A jib's top chord needs a socket that slips over a finished bearing cartridge on top of a column. The socket is welded into the chord; the cartridge must not be affected by that.

Datum: the upper face of the cartridge's flange, on which the socket rests.

- Cartridge: 119.6 mm diameter, rising 116.9 mm above the datum; flange 150 mm across
- A cover is screwed to the cartridge's top and must clamp the socket against the flange
- Chord: rectangular tube, 180 mm wide, 100 mm high, 4 mm wall, 8 mm outer corners; it lies from 6 to 106 mm above the datum, centred on the socket, with holes cut to suit
- Loads: 31 kN sideways, 6.8 kN down
- The link is lowered over the cartridge on site
- 120 pieces yearly

Welding will pull this piece out of round, so it carries no bearing seat. It is a plain sleeve, turned from S355 tube.

The bore is 120 mm, which leaves 0.4 mm on the cartridge's diameter for distortion and for lowering the link. The mean pressure is only 31,000 / (120 × 115) = 2.2 MPa, so a loose fit will do.

The sleeve is turned 117.5 mm high, 0.6 mm more than the cartridge above its flange, because welding also shortens it, by roughly 0.1 mm for each of its two ring seams. A sleeve of 117 mm, with only 0.1 mm to spare, could end up 0.1 mm lower than the cartridge and loose under the cover. At 117.5 mm, about 0.4 mm is left after welding, so the cover clamps the sleeve before it meets the cartridge.

An outside diameter of 140 mm gives a 10 mm wall to weld to. It also leaves 12 mm of flat chord on each side before the corner radius begins. The sleeve passes through both chord walls and is welded to them. All four rims have 1 mm chamfers; the lower inner one leads it over the cartridge.

CAD program (OpenSCAD, mm):

```openscad
// Shoulder hub.

$fn = 192;

LEAD_IN = 1;
HUB_D = 140;
HUB_BORE = 120;
HUB_H = 117.5;  // as turned; its two ring seams shorten it by about 0.2

module hub() {
    ri = HUB_BORE / 2;
    ro = HUB_D / 2;
    rotate_extrude()
        polygon([
            [ri + LEAD_IN, 0],
            [ro - LEAD_IN, 0],
            [ro, LEAD_IN],
            [ro, HUB_H - LEAD_IN],
            [ro - LEAD_IN, HUB_H],
            [ri + LEAD_IN, HUB_H],
            [ri, HUB_H - LEAD_IN],
            [ri, LEAD_IN]
        ]);
}

hub();
```
